Two slides in an overload relay follow its bimetals: the push slide goes with the hottest, the pull slide stays with the coldest. This lever adds the push slide's lead over the pull slide to the push slide's own movement and passes the sum to a compensating strip, so that a lost phase trips the relay early.

Datum: the axis of the pin on the push slide.

- Push slide's pin: 1.9 mm diameter, 3 mm long, pointing forward.
- Pull slide's pin: 1.9 mm diameter, parallel, 4 mm below.
- Push slide's feeler for the nearest bimetal: 1.9 mm diameter, parallel, 3.3 mm to the right of the datum at the same height. It runs past the lever's whole thickness, and the lever must clear it at every tilt.
- Compensating strip: left face 0.65 mm left of the datum when cold, lower end 3.2 mm above. It is to be pushed to the right, 4 mm above, against up to 4.4 N.
- If the pull slide stands still, the strip must move twice as far as the push slide. The slides can part by 3 mm.
- Room front to back: 3.35 mm, between push slide and a fixed edge.
- Bimetals close by reach an estimated 160 °C.
- Needed: 100,000 a year.

Equal arms give the doubling. The nose is 4 mm above the pivot and the fork works 4 mm below it, so with the lower pin at rest the nose moves (4 + 4) / 4 = 2 times as far as the pivot.

As the lever tilts, the pins move apart. With the slides parted by 3 mm they are √(4² + 3²) = 5.0 mm from each other. The fork is therefore open at the bottom, and its legs reach 5.5 mm down. Hole and slot are both 2 mm wide, 0.1 mm more than the pins.

The nose is a round of 1.2 mm radius set 1.85 mm to the left, so that its right side meets the strip and rolls on it as the lever tilts. The body below ends about 1 mm short of the strip's lower end. Its upper right corner is cut off for the feeler: what is left reaches 2.18 mm from the pivot and passes with 3.3 - 0.95 - 2.18 = 0.17 mm to spare, of which the play on the pin can take 0.05 mm.

It is moulded in PPS-GF40 for the heat. At 3 mm thickness it stays on its pin between slide and fixed edge without a clip. The fork's legs, 1.1 mm thick, see at most 4.4 × 1.2 / 0.6 = 9 MPa.

The model, in build123d:

```python
"""Differential lever. Turns on the push slide and is forked over the pull slide: a dead phase doubles the travel."""

from build123d import *

CUT = Mode.SUBTRACT
PUSH_Z = 57
PULL_Z = 53
LEVER_NOSE = (-1.85, 4)

fork, (x, z) = PULL_Z - PUSH_Z, LEVER_NOSE
with BuildPart() as lever:
    with BuildSketch(Plane.XZ):
        Polygon((-2.1, fork - 1.5), (2.1, fork - 1.5), (2.1, 0.6), (1, 1.9), (-0.6, 2.1), (x + 0.6, z), (x - 1, z), (-2.1, 0), align=None)
        with Locations(LEVER_NOSE):
            Circle(1.2)
        Circle(1, mode=CUT)
        with Locations((0, fork - 1.3)):
            SlotOverall(5, 2, rotation=90, mode=CUT)
    extrude(amount=1.5, both=True)

result = lever.part
```
